- Supports the far end of a ball screw and closes the rail. Datum: rail joint at x = 0, plate towards +x; z from the bed; screw axis at z = 22.
- Bearing: 15 outside, from x = 1.5 to 6.5, fixed on the shaft and free to slide here as the screw warms. An 11 mm clip follows to x = 7.3; the 6 mm shaft ends at x = 9.
- Rail: four M3 x 16 screws at y = ±26.5, z = 4.5 and 16.5, into threads 10 deep; two 3 mm dowels at y = ±15, z = 3.7, standing out 4.
- Stop pad: two barbed 3.2 stems, 3 long, at y = ±8.5, z = 11.5. A crash pushes about 3.3 kN outward there.
- A long grease nipple may reach 3 past the joint at y = 12, z = 28.
- Cover strip: two M3 on top, 25 apart, at x = 6.5.
- Room: 66 wide, tooling passes at z = 47.
- 1,200 a year.

The bearing only has to be held radially, so its 15 seat is 8.5 deep. That leaves 1.2 mm behind the clip for the screw to grow. An 8 mm hole runs on through the plate for the shaft's end, which stops 2 short of the outer face.

The plate is 11 thick. Its screw heads sit in reliefs 3.5 deep, open to the edges, so nothing stands out. An M3 x 16 then reaches 8.5 into the rail. In a crash the four screws share 3,300 / 4 = 825 N each; the pad lies almost level with their middle, so there is little tilt.

The pad's stems press into 3.0 holes, 3.5 deep. A 6.5 blind hole, 4 deep, clears the long nipple.

6061-T6 plate is milled, with seat, dowel holes and joint face cut in one set-up, because the dowels put the bearing back in line after a repair. The lower edge stands 0.5 off the bed.

The model, in build123d:

```python
"""End plate."""

from math import radians, tan
from build123d import *

AXIS_Z = 22
LEAD_IN = 0.3
M2_5, M3, M4, M5 = 2.5, 3, 4, 5
PITCH = {M2_5: 0.45, M3: 0.5, M4: 0.7, M5: 0.8}
CLEARANCE = {M2_5: 2.9, M3: 3.4, M5: 5.5}
RAIL_W = 60
END_SCREW_Y = 26.5
END_SCREW_Z = (4.5, 16.5)
DOWEL_D = 3
DOWEL_Y = 15
DOWEL_Z = 3.7
DOWEL_DEPTH = 6
DOWEL_PLAY = 0.01  # in the end pieces
DOWEL_DRILL, REAMER_RUN_OUT = 2.9, 0.5
TAIL_D = 6
TAIL_BEARING = (TAIL_D, 15, 5)  # 696ZZ
COVER_T = 3.5
SUPPORT_H, SUPPORT_EDGE = 43, 0.8
STRIP_X, STRIP_PITCH, STRIP_DEPTH = 6.5, 25, 6  # M3 for an optional cover strip
PLATE_T, PLATE_HOLE_D = 11, 8
TAIL_BORE_DEPTH = 8.5  # deeper than the bearing, so that its outer ring floats
RELIEF_W, RELIEF_DEPTH = 7.5, 3.5
PORT_Y, PORT_Z, PORT_WAY_D, PORT_WAY_DEPTH = 12, 28, 6.5, 4
BUFFER_HOLE_D = 3
BUFFER_Y, BUFFER_Z = 8.5, 11.5
SIDES = (1, -1)
END_SCREWS = [(s * END_SCREW_Y, z) for s in SIDES for z in END_SCREW_Z]
DOWELS = [(s * DOWEL_Y, DOWEL_Z) for s in SIDES]
BUFFERS = [(s * BUFFER_Y, BUFFER_Z) for s in SIDES]
CENTRE = [(0, AXIS_Z)]


def facing(x, way, places=CENTRE):
    """Locations at the places (y, z) of a face at x that looks along the screw, one way or the other."""
    return [Plane((x, y, z), (0, 0, 1), (way, 0, 0)).location for y, z in places]


def drill_depth(size, depth):
    """How deep the tap drill goes for a blind thread."""
    return depth + 2.5 * PITCH[size]


class Turned(BasePartObject):
    """A solid of revolution about z from its (radius, z) corners."""

    def __init__(self, *corners, mode=Mode.ADD):
        outline = Face(Wire.make_polygon([(r, 0, z) for r, z in corners]))
        super().__init__(Solid.revolve(outline, 360, Axis.Z), mode=mode)


def DrilledHole(d, depth):
    """A blind hole that ends in the drill's point."""
    Turned((0, 0), (d / 2, 0), (d / 2, -depth), (0, -depth - d / 2 / tan(radians(59))), mode=Mode.SUBTRACT)


def TappedHole(size, depth):
    DrilledHole(size - PITCH[size], drill_depth(size, depth))
    Turned((0, 0), (size / 2, 0), (size / 2, -depth), (0, -depth), mode=Mode.SUBTRACT)


def Seat(d, depth, lead_in=LEAD_IN):
    """A flat-bottomed bore with a lead-in chamfer."""
    Turned((0, 0), (d / 2 + lead_in, 0), (d / 2, -lead_in), (d / 2, -depth), (0, -depth), mode=Mode.SUBTRACT)


def DowelHole(d):
    Seat(d, DOWEL_DEPTH)
    DrilledHole(DOWEL_DRILL, DOWEL_DEPTH + REAMER_RUN_OUT)


low, high = END_SCREW_Z
with BuildPart() as plate:
    with Locations((PLATE_T / 2, 0, AXIS_Z)):
        Box(PLATE_T, RAIL_W, SUPPORT_H)
    chamfer(plate.edges(), SUPPORT_EDGE)
    # screw reliefs: the upper ones open to the side, the lower ones take the corner
    with BuildSketch(Plane.YZ.offset(PLATE_T)):
        with Locations((END_SCREW_Y + RELIEF_W / 2, high)):
            SlotCenterToCenter(RELIEF_W, RELIEF_W)
        with Locations((END_SCREW_Y + RELIEF_W / 2, low - RELIEF_W / 2)):
            RectangleRounded(2 * RELIEF_W, 2 * RELIEF_W, RELIEF_W / 2)
        mirror(about=Plane.YZ)
    extrude(amount=-RELIEF_DEPTH, mode=Mode.SUBTRACT)
    with Locations(*facing(0, -1)):
        Seat(TAIL_BEARING[1], TAIL_BORE_DEPTH)
        Hole(PLATE_HOLE_D / 2)
    with Locations(*facing(0, -1, END_SCREWS)):
        Hole(CLEARANCE[M3] / 2)
    with Locations(*facing(0, -1, DOWELS)):
        DowelHole(DOWEL_D + DOWEL_PLAY)
    with Locations(*facing(0, -1, BUFFERS)):
        DrilledHole(BUFFER_HOLE_D, COVER_T)
    # room for a long grease nipple
    with Locations(*facing(0, -1, [(PORT_Y, PORT_Z)])):
        DrilledHole(PORT_WAY_D, PORT_WAY_DEPTH)
    with Locations((STRIP_X, 0, AXIS_Z + SUPPORT_H / 2)), GridLocations(0, STRIP_PITCH, 1, 2):
        TappedHole(M3, STRIP_DEPTH)

result = plate.part
```
